A fine-feed knob moves a machine axis by 3 mm each way from its middle. Its stainless rod is pulled by an M12 x 0.5 screw on the aluminium knob, threaded from 2 to 18 mm below the knob's underside; you design the nut for that screw. Three per machine, 900 a year.

The same nut goes into a 16 mm reamed hole in three aluminium walls, 6, 12 and 29 mm thick. Taking the wall's outer face as datum, at mid travel the knob's underside stands 6 mm outside it. The near side of a cross pin through the screw lies 15 mm inside it. Both should serve as end stops against your part. Thrust is at most 140 N, where a clamp slips. The thread should turn smoothly by hand without grease.

The two stops fix the length. With 3 mm of travel each way, the flange must stand 3 mm outside the wall and the body end 12 mm inside it, 15 mm in all. The M12 x 0.5 thread runs right through, so at least 12 mm stays engaged at either end of travel.

Brass C360 runs well dry against the aluminium screw and cuts a clean fine thread. The bush is turned in one piece from bar.

The body is 15.94 mm across, which leaves a thin gap for retaining compound in the 16 mm hole. In the thinnest wall the bond covers 16 x π x 6 = 302 mm², so 140 N loads it with under 0.5 MPa. The flange is 26 mm across and gives the knob a broad face to stop on. A chamfer leads the body into its hole.

CAD program (FreeCAD, mm):

```python
"""Feed bush."""

import FreeCAD as App
import Part
from FreeCAD import Vector

FEED_D = 12
BUSH_D = 16
BUSH_L = 12
BUSH_FLANGE = 3
BUSH_SECTION = [(7.5, -BUSH_L), (BUSH_D / 2 - 0.03, 0.5 - BUSH_L), (BUSH_D / 2 - 0.03, 0), (13, 0), (13, BUSH_FLANGE - 0.5), (12.5, BUSH_FLANGE)]
BUSH_BORE = [(FEED_D / 2, BUSH_FLANGE), (FEED_D / 2, -BUSH_L)]


def turned(points):
    """A turned piece from its closed half section through (r, z)."""
    corners = [Vector(r, 0, z) for r, z in points]
    section = Part.Face(Part.makePolygon(corners + corners[:1]))
    return section.revolve(Vector(0, 0, 0), Vector(0, 0, 1), 360)


def make_feed_bush():
    return turned(BUSH_SECTION + BUSH_BORE)


result = make_feed_bush()
Part.show(result)
```
